When an extending table is open, a gap shows between the side rails of its two halves. A bar fills it, hides the steel slide behind, and catches the extension leaf if it comes off its pins.

- Datum: table's middle, underside of the tops; heights run down.
- The side rails' inner faces lie at y = 377 and slide past the bar. The steel slide's outer face lies at y = 356.
- The gap is 402 mm long, and 442 mm when the halves are drawn fully apart.
- The slide's lugs carry the bar from below at height 76, with 4 mm screws at x = ±229, y = 366, entering 22.5 mm.
- A 2 mm felt strip, 15 mm wide, lies on the bar. The tops pass over it and must never jam, though solid wood moves 1.7% across the grain.
- Load: up to 1,000 N through the leaf.
- 4,000 a year.

Height decides the material. The bar is 73.5 mm high, and its felt runs 0.5 mm under the tops. Solid wood would grow 1.25 mm in damp air and jam them, so the bar is hardwood plywood, ripped to strip with the face grain lengthwise.

Stock 18 mm board fits the 21 mm between slide and side rail, with 1 mm left on the slide's side and 2 mm on the moving side.

A length of 520 mm covers the 442 mm gap and still reaches 39 mm behind each side rail.

With 1,000 N midway between screws 458 mm apart, the moment is 115 Nm and the bending stress about 7 MPa.

The two pilots, 2.8 mm across and 24 mm deep, enter the middle of the lower edge, their centres 9 mm from each face. The long edges are eased by 1.5 mm.

The model, in CadQuery:

```python
"""Runner. The origin is midway along the bar and in its thickness, 366 mm in y from the table's middle, level with the underside of the tops; z runs up."""

import cadquery as cq

PILOT_D = 2.8
PILOT_LONG = 24
EASE = 1.5
RUNNER_H = 76
RUNNER_GAP = 0.5
RUNNER_L = 520
RUNNER_T = 18
PAD_T = 2
RUNNER_TOP = RUNNER_GAP + PAD_T
RAIL_IN = 218
RAIL_T = 22
RAIL_X = RAIL_IN + RAIL_T / 2
SIDES = (-1, 1)

runner = (
    cq.Workplane("XY", origin=(0, 0, -RUNNER_H))
    .box(RUNNER_L, RUNNER_T, RUNNER_H - RUNNER_TOP, centered=(True, True, False))
    .edges("|X")
    .fillet(EASE)
    .faces("<Z")
    .workplane(origin=(0, 0, -RUNNER_H))
    .pushPoints([(s * RAIL_X, 0) for s in SIDES])
    .hole(PILOT_D, PILOT_LONG)
)

result = runner
```
